A printed nylon pulley drives a wheel axle, but nylon can't take the axle's key. Design the core that goes between them.

The axle is 10 mm in diameter, with a 3 mm parallel key, 16 mm long with round ends, that stands 1.2 mm proud. Let z = 0 be the face of a steel ring, 13.5 mm across, on the bearing side. At z = 28 sits the 16 mm washer of an M8 locknut. The nut clamps the core hard against the ring.

The pulley surrounds the core from z = 2 to 28 and will be printed to suit your outside, with bonding allowed. Lightening holes limit you to a 28 mm circle.

Torque reaches 6.5 N m in both directions, with reversals. Mud and water. We need eight a year.

At the axle, 6.5 N m is 1,300 N on the key. Its straight 13 mm, standing 1.2 mm proud, presses with 83 MPa. That is fine for 6061 and too much for printed nylon.

Outside, the torque has to pass into the nylon over a large face. Hexagon bar does this as bought: 19.05 mm across flats, 22 mm over the corners, so it stays inside the 28 mm circle. With pressure rising towards the corners, the flats peak at about 4 MPa over the pulley's 26 mm. Bonding removes the play when the drive reverses, but needn't carry the torque alone.

The piece is sawn from the bar, faced to 28 mm, bored to 10 mm and broached for the key. Both mouths are chamfered by 0.4 mm. The nut's clamping force runs straight through the metal to the ring, so the nylon can't creep and let the nut go slack.

CAD program (build123d, mm):

```python
"""Pulley insert. Takes the key's load and the nut's clamp, and is driven by the tip pulley through its flats."""

from build123d import *

KEY_DEPTH = {3: (1.8, 1.4), 4: (2.5, 1.8), 5: (3, 2.3)}  # DIN 6885: in the shaft, in the hub
WHEEL_BEARING = (10, 22, 6)  # 6900
AXLE_RING = (13.5, 3)
FLIPPER_INNER_X = 215
FLIPPER_OUTER_X = 259
INSERT_FLATS = 19.05
FLIPPER_RIM_X = (FLIPPER_INNER_X + 4, FLIPPER_OUTER_X - AXLE_RING[1])
TIP_PULLEY_X = FLIPPER_RIM_X[0] + 9


def half_section(*points):
    """The section of a turned piece through points (diameter, z) or (diameter, z, chamfer)."""
    with BuildSketch(Plane.XZ) as section:
        with BuildLine():
            Polyline([(p[0] / 2, p[1]) for p in points], close=True)
        make_face()
        for p in points:
            if len(p) == 3:
                chamfer(section.vertices().sort_by_distance((p[0] / 2, p[1], 0))[0], p[2])
    return section.sketch


def keyed_bore(diameter, key, play=0, corner=0):
    with BuildSketch() as bore:
        Rectangle(diameter / 2 + KEY_DEPTH[key][1], key + play / 2, align=(Align.MIN, Align.CENTER))
        if corner:
            fillet(bore.vertices(), corner)
        Circle((diameter + play) / 2)
    return bore.sketch


length, bore = FLIPPER_RIM_X[1] - TIP_PULLEY_X, WHEEL_BEARING[0]
with BuildPart() as insert:
    with BuildSketch():
        RegularPolygon(INSERT_FLATS / 2, 6, major_radius=False)
    extrude(amount=length)
    revolve(half_section((0, 0), (bore + 0.8, 0), (bore, 0.4), (bore, length - 0.4), (bore + 0.8, length), (0, length)), Axis.Z, mode=Mode.SUBTRACT)
    extrude(keyed_bore(bore, 3), amount=length, mode=Mode.SUBTRACT)

result = insert.part
```
